The 400 V terminals of an outdoor oil-filled transformer pass through its cover in two-part bushings. This is the upper part, in the air; the lower one sits in the oil. The terminal stem draws both together against the cover.

Datum: top of the cover.
- Cover plate 6 thick, hole 45; gasket under this part squeezed to 3
- Lower part: top at −7.5, with a recess of diameter 45 whose floor is at −21.5; this part must reach into it, to screen the stem from the hole's edge
- Stem: M20, 577 A
- Cap on this part's head: diameter 56, rim bore 41, pressing a rubber seal of 30 round the stem
- Cap to cover: at least 50 through air and 65 along the surface, in rain
- Neighbouring terminals 124 apart
- −25 to +40 °C outside, oil up to 100 °C below
- 2,400 a year

This half is squeezed between cap and cover, stands in the rain and touches hot oil. Glazed porcelain suits all three, and it is loaded almost only in compression.

The body is 55 high, so the cap's rim stands 58 above the cover, against the 50 asked for. One shed of 70 above a foot of 72 lengthens the surface path to about 75, and corners rounded to 3 let the glaze run over them.

The foot overlaps the cover's hole by 13.5 all round, which gives the gasket its seat. Below it a spigot of 42 passes the hole with 1.5 a side. It is 22 long and ends at −19: 11.5 inside the lower part, yet 2.5 clear of its floor, so the clamping force can't bypass the gaskets.

The bore of 22 leaves the M20 stem 1 a side. The head is flat out to a diameter of 46, where the cap's rim of bore 41 comes to rest.

CAD program (CadQuery, mm):

```python
"""LV insulator. The half in the air; its spigot passes through the cover into the other half. z = 0 is the foot's underside, 3 above the top of the cover."""

import cadquery as cq

LV_D = 72
LV_SPIGOT_D = 42
LV_SPIGOT_L = 22
LV_BORE = 22
LV_UPPER_H, LV_FOOT_H, LV_NECK_Z, LV_SHED_Z, LV_SHED_RIM, LV_SHED_RISE, LV_BLEND = 55, 18, 22, 33, 6, 13, 3
LV_CAP_D = 56
CAP_OVERHANG = 3

r, neck, spigot, bore, top = LV_D / 2, LV_CAP_D / 2 - CAP_OVERHANG, LV_SPIGOT_D / 2, LV_BORE / 2, LV_UPPER_H
shed = [(r, LV_FOOT_H), (neck, LV_NECK_Z), (neck, LV_SHED_Z), (r - 1, LV_SHED_Z), (r - 1, LV_SHED_Z + LV_SHED_RIM), (neck, LV_SHED_Z + LV_SHED_RISE)]
profile = (
    cq.Sketch()
    .polygon([(bore, -LV_SPIGOT_L), (spigot - 1, -LV_SPIGOT_L), (spigot, 1 - LV_SPIGOT_L), (spigot, 0), (r - 1, 0), (r, 1), *shed,
              (neck, top - 2), (neck - 2, top), (bore, top), (bore, -LV_SPIGOT_L)])
    .vertices(cq.selectors.BoxSelector((neck - 1, LV_FOOT_H - 1, -1), (r + 1, LV_SHED_Z + LV_SHED_RISE + 1, 1)))
    .fillet(LV_BLEND)
)
piece = cq.Workplane("XZ").placeSketch(profile).revolve(360, (0, 0, 0), (0, 1, 0))

result = piece
```
